On top of a robot's gear case lie a motor, a worm and a worm wheel. They need a cover that also holds the motor down and steadies the wheel's shaft.

Datum: the shaft's axis on the case's flat top; x runs along the motor.

- Shaft: steel, 2 mm, ends 13.9 mm up. Wheel: 21 mm across, its hub ends 9.8 mm up.
- Worm: 6 mm across, x -5 to 5, at y 12.5, 7.6 mm up.
- Motor: x 11 to 36, 20.1 mm wide about y 12.5. It lies on the case and is 15.1 mm high. Terminals reach x 39 at y 12.5 ± 6.6; two 1.3 mm leads go out behind.
- Cradle on the case, which keeps the motor from shifting sideways or lengthwise: x 9.7 to 37.5, y 1.3 to 23.7, up to 7.6 mm high.
- Screw holes for 2.6 mm screws at (-12, 11.5) and (49, 26).
- Ceiling 17 mm up.
- Side load on the shaft's end: 7 N.
- Hair and dust outside, grease inside.
- 200,000 a year.

Three jobs meet in one moulding. The roof's inside is 15.1 mm up, exactly the motor's height. Flat, it wouldn't surely hold the motor down: if cover and motor each stray by 0.1 mm, the motor lies up to 0.2 mm loose, and damp, which swells PA6 by about 0.7%, adds 0.1 mm. If they stray the other way, the roof meets the motor 0.2 mm before the cover meets the case, and hair can get in under the edge. So the roof is hollowed by 0.3 mm over the motor, which leaves 1.1 mm of skin there, and two pointed pips, 0.7 mm high, hang over the motor's middle line. They stand at x 19 and 28, far enough from the shaft that their push hardly tilts its bearing. They reach 0.4 mm below the motor's top, so as the screws go home, pips and roof together give way by 0.2 to 0.6 mm. Swelling takes 0.1 mm of that, which leaves at least 0.1 mm of overlap. But squashed tips don't spring back; only the roof does, so at the loose end of the scatter hardly any grip may be left. I'll check the first covers for rattle after a spell in damp air; if they do, the pips' pits in the mould are easily deepened. With a 1.4 mm skin the top is at 16.5 mm, which leaves 0.5 mm under the ceiling. Over the tallest motor the roof would arch to 15.2 + 0.7 + 1.1 = 17 mm if the pips kept their full height; they get squashed, so it stays below the ceiling.

A boss hangs from the roof over the shaft and ends 10.9 mm up, 1.1 mm clear of the wheel's hub. Its 2.2 mm bore takes in 3 mm of the shaft. Without the bore's 0.3 mm lead-in and the shaft's 0.2 mm chamfer, 2.5 mm bears: 7 N/(2 × 2.5 mm) = 1.4 MPa. I choose PA6 because greased steel can run in it directly, so no bush is needed.

The outline follows what it covers: a round end of 12.8 mm radius over the wheel, a small box over the worm and a long one over the motor. The wheel's teeth clear the wall by at least 0.6 mm. Two slots in the rear wall start at the open edge, so the leads drop in as the cover goes on. They, and the two 1.8 mm screw ears, release straight from the mould. Slots that reach up to the terminals, 2.6 mm wide and 9 mm high round a 1.3 mm lead, would let in hair and dust. So each slot is 1.5 mm wide and 1.2 mm high, and the cover pinches the lead on the case by 0.1 mm. About 1.8 - 1.3 = 0.5 mm² stays open in the corners round each lead. That is too tight for fluff or grit; a single hair could still poke in, but 39 mm from the worm. I ask the wiring's designer to bend the leads down behind the terminals, where 4.5 mm is free before the wall, and to take them out along the case.

CAD program (FreeCAD, mm):

```python
"""Motor cover. The shaft's axis is x = y = 0; the case's flat top lies at z = 40.6, not at 0."""

import math
import FreeCAD as App
import Part
from FreeCAD import Vector

WALL = 1.8  # screw ears
THIN = 1.4  # skin
DRAFT = 1
FINE = 0.6  # draft of the bearing's boss
PLAY = 0.2  # running fit in a moulded bore
CLEAR = 2.9
SHAFT = 2
MODULE = 0.5
FACE = 3.5
WHEEL_TEETH = 40  # worm 40:1
WORM_PITCH_D = 5
CASE_TOP = 39
CASE_LID_TOP = CASE_TOP + 1.6
MOTOR_D, MOTOR_FLATS, MOTOR_L = 20.1, 15.1, 25
MOTOR_TAB_X = 6.6
MOTOR_X = 11
MOTOR_Y = (MODULE * WHEEL_TEETH + WORM_PITCH_D) / 2
MOTOR_Z = CASE_LID_TOP + MOTOR_FLATS / 2
COVER_R, COVER_X, COVER_Y, WORM_BOX = 12.8, (7.5, 45), (-1, 25.8), (-7.5, 18.5)
COVER_EARS = ((-12, 11.5), (49, 26))
PIP_ROOM, PIP_GRIP = 0.3, 0.4  # the roof's hollow over the motor; the pips reach so far below the motor's top
WIRE = 1.3
UP = Vector(0, 0, 1)


def polar(r, bearing, centre=(0, 0)):
    return centre[0] + r * math.cos(math.radians(bearing)), centre[1] + r * math.sin(math.radians(bearing))


def prism(points, way):
    return Part.Face(Part.makePolygon(points + points[:1])).extrude(way)


def drafted(x0, x1, y0, y1, z0, z1, r=0):
    """A block that has the rectangle's outline at z0 and narrows toward z1; r rounds its upright edges."""
    d = (z1 - z0) * math.tan(math.radians(DRAFT))
    xa, xb, ya, yb = x0 + r, x1 - r, y0 + r, y1 - r
    long = prism([Vector(x0, ya, z0), Vector(x1, ya, z0), Vector(x1 - d, ya, z1), Vector(x0 + d, ya, z1)], Vector(0, yb - ya, 0))
    wide = prism([Vector(xa, y0, z0), Vector(xa, y1, z0), Vector(xa, y1 - d, z1), Vector(xa, y0 + d, z1)], Vector(xb - xa, 0, 0))
    if not r:
        return long.common(wide)
    corners = []
    for x, y, turn in ((xb, yb, 0), (xa, yb, 90), (xa, ya, 180), (xb, ya, 270)):
        p = Vector(x, y, z0)
        corners.append(Part.makeCone(r, r - d, z1 - z0, p, UP, 90).rotated(p, UP, turn))
    return long.multiFuse([wide] + corners).removeSplitter()


def boss(x, y, d, z0, z1, draft=FINE):
    """A round post, d across at z0, that narrows toward z1."""
    h = abs(z1 - z0)
    tip = d / 2 - h * math.tan(math.radians(draft))
    return Part.makeCone(d / 2, tip, h, Vector(x, y, z0), Vector(0, 0, math.copysign(1, z1 - z0)))


def lead_gate():
    """Where the drive motor's leads leave its cover; it pinches them on the case."""
    x, w = COVER_X[1] - 1, WIRE + 0.2
    gates = []
    for s in (-1, 1):
        y = MOTOR_Y + s * MOTOR_TAB_X
        gates.append(drafted(x - 3, x + 3, y - w / 2, y + w / 2, CASE_LID_TOP, CASE_LID_TOP + WIRE - 0.1))
    return gates


def cover_block(z1, inset=0):
    """Round the worm wheel, the worm and the motor."""
    # the cone's seam is turned into the worm's box
    wheel = boss(0, 0, 2 * (COVER_R - inset), CASE_LID_TOP, z1, DRAFT).rotated(Vector(0, 0, 0), UP, 45)
    motor = drafted(COVER_X[0] + inset, COVER_X[1] - inset, COVER_Y[0] + inset, COVER_Y[1] - inset, CASE_LID_TOP, z1, 3 - inset)
    worm = drafted(WORM_BOX[0] + inset, MOTOR_X + 5, 0, WORM_BOX[1] - inset, CASE_LID_TOP, z1, 3 - inset)
    return wheel.multiFuse([motor, worm]).removeSplitter()


def make_ear(ear, way):
    plate = Part.makeBox(13, 6.4, WALL, Vector(-6.5, -3.2, 0))
    plate = plate.makeFillet(3.1, [e for e in plate.Edges if e.BoundBox.ZLength > WALL / 2])
    x, y = polar(3, way, ear)
    return plate.rotated(Vector(0, 0, 0), UP, way).translated(Vector(x, y, CASE_LID_TOP))


def make_motor_cover():
    roof, bearing = MOTOR_Z + MOTOR_FLATS / 2, MOTOR_Z + FACE / 2 + 1.6
    ears = [make_ear(ear, way) for ear, way in zip(COVER_EARS, (0, 200))]
    cover = cover_block(roof + THIN).multiFuse(ears).removeSplitter()
    cover = cover.makeFillet(1.2, [e for e in cover.Edges if e.CenterOfMass.z > roof + THIN - 0.01])
    cover = cover.cut(cover_block(roof, THIN))
    x, w = MOTOR_X + MOTOR_L / 2, MOTOR_L + 1
    cover = cover.cut(drafted(x - w / 2, x + w / 2, MOTOR_Y - MOTOR_D / 2, MOTOR_Y + MOTOR_D / 2, roof, roof + PIP_ROOM))
    posts = [boss(MOTOR_X + x, MOTOR_Y, 1, roof + PIP_ROOM, roof - PIP_GRIP, 30) for x in (8, 17)]  # pointed pips hold the motor down
    posts.append(boss(0, 0, 4.8, roof, bearing))  # top bearing of the drive shaft
    cover = cover.multiFuse(posts).removeSplitter()
    r = (SHAFT + PLAY) / 2
    cover = cover.cut(Part.makeCylinder(r, roof - bearing, Vector(0, 0, bearing)))
    cover = cover.cut(Part.makeCone(r + 0.3, r, 0.3, Vector(0, 0, bearing)))
    for gate in lead_gate():
        cover = cover.cut(gate)
    for x, y in COVER_EARS:
        cover = cover.cut(Part.makeCylinder(CLEAR / 2, WALL, Vector(x, y, CASE_LID_TOP)))
    return cover.removeSplitter()


result = make_motor_cover()
Part.show(result)
```
